This part links a brake's hand lever to the armature that it lifts. Everything lies on one axis; heights run from the motor face.

- The motor's shaft, 8 mm in diameter, may reach 8 mm and turns.
- Armature: lower face at 7.3, which you may not pass. From there a 15.8 mm counterbore runs up to 9.5, then an 11.4 mm hole. Leave 0.6 mm of free travel before you lift it.
- A spring, 10.4 mm outside and 8.4 inside, pushes you down from a seat at 18.5. It gives 35 N at a length of 8.2 mm.
- Guide: 8 mm bore from 18.5 to 32. You turn and slide 0.75 mm in it.
- Lever: underside at 33.5 on a 0.5 mm shim, clamped by an M4 screw that reaches 7 mm into you at 3 N m.

The armature pulls with 223 N. Knocks on the lever try to tip you. We use 30,000 a year.

The shape is a headed pin with a recess, so it is cold headed in C10C. End face and thread are then cut in one holding, which keeps the lever square to the axis, and the nut is zinc plated.

The head is 15 mm across and 1.6 mm thick. Its bearing face sits at 8.9 mm, 0.6 mm below the armature's seat, and its lower end is level with the armature. A 9 mm recess, 1.4 mm deep, clears the longest shaft by 0.7 mm.

Above the head, a 10.6 mm collar 1.4 mm high seats the spring and sets its 8.2 mm length. The 7.9 mm shank fits inside the spring and has 0.1 mm of play over 13.5 mm of guide, so a knock can tip it by only 0.4°.

The M4 thread is 9 mm deep. A 4 mm hexagon socket in the recess's floor lets a key hold the nut while the screw is tightened.

CAD program (FreeCAD, mm):

```python
"""Sleeve nut."""

import FreeCAD as App
import Part
from FreeCAD import Vector
from math import cos, pi, radians, sin, tan

FLANGE_T = 3
SPACER_L = 8
BODY_H = 21
GUIDE_D, GUIDE_PLAY = 8, 0.1  # the sleeve nut turns and slides here, and keeps the lever from tipping
ARMATURE_T, AIR_GAP = 3.5, 0.2
NUT_SEAT_DEPTH = 2.2
DISC_T = SPACER_L - ARMATURE_T - AIR_GAP
LEVER_GAP = 1.5
PULL_D = 4
PULL_PITCH = 0.7
NUT_THREAD = 9
NUT_D, NUT_END, NUT_HEAD, NUT_HEAD_T = GUIDE_D - GUIDE_PLAY, 0.2, 15, 1.6
COLLAR_D, COLLAR_L = 10.6, 1.4  # the lever spring's seat
STUB_ROOM, STUB_DEPTH, NUT_SOCKET, SOCKET_DEPTH = 9, 1.4, 4, 3  # a recess for the end of the motor's shaft, and a socket in its floor
SHIM_T = 0.5  # DIN 988, chosen in steps of 0.05 so that in freewheel the armature stands 0.05 off the poles
END_PLAY = 0.6
DRILL_POINT = 140
ARMATURE_Z = FLANGE_T + DISC_T
POLE_Z = FLANGE_T + SPACER_L
BACK_Z = POLE_Z + BODY_H
LEVER_Z = BACK_Z + LEVER_GAP
NUT_Z = ARMATURE_Z + NUT_SEAT_DEPTH - END_PLAY
NUT_L = LEVER_Z - SHIM_T - NUT_Z


def turned(profile):
    """A solid of revolution about Z from (radius, z) points."""
    points = [Vector(r, 0, z) for r, z in profile]
    face = Part.Face(Part.makePolygon(points + points[:1]))
    return face.revolve(Vector(0, 0, 0), Vector(0, 0, 1), 360)


def drilled(d, depth):
    """A blind hole from z = 0 down to the drill's point."""
    point = d / 2 / tan(radians(DRILL_POINT / 2))
    return turned([(0, 0), (0, -depth), (d / 2, point - depth), (d / 2, 0)])


def hex_socket(across, depth):
    r = across / 2 / cos(radians(30))
    points = [Vector(r * cos(i * pi / 3), r * sin(i * pi / 3), 0) for i in range(6)]
    return Part.Face(Part.makePolygon(points + points[:1])).extrude(Vector(0, 0, depth))


def nut_profile():
    """From the floor of the recess round to the far end; the head bears at z = 0."""
    floor = STUB_DEPTH - NUT_HEAD_T
    return [(0, floor), (STUB_ROOM / 2 - NUT_END, floor), (STUB_ROOM / 2, -NUT_HEAD_T), (NUT_HEAD / 2 - NUT_END, -NUT_HEAD_T), (NUT_HEAD / 2, NUT_END - NUT_HEAD_T),
            (NUT_HEAD / 2, 0), (COLLAR_D / 2, 0), (COLLAR_D / 2, COLLAR_L), (NUT_D / 2, COLLAR_L), (NUT_D / 2, NUT_L - NUT_END), (NUT_D / 2 - NUT_END, NUT_L), (0, NUT_L)]


socket, thread = hex_socket(NUT_SOCKET, SOCKET_DEPTH), drilled(PULL_D, NUT_THREAD + 3 * PULL_PITCH)
thread.translate(Vector(0, 0, NUT_L))
socket.translate(Vector(0, 0, STUB_DEPTH - NUT_HEAD_T))
result = turned(nut_profile()).cut(thread).cut(socket)
Part.show(result)
```
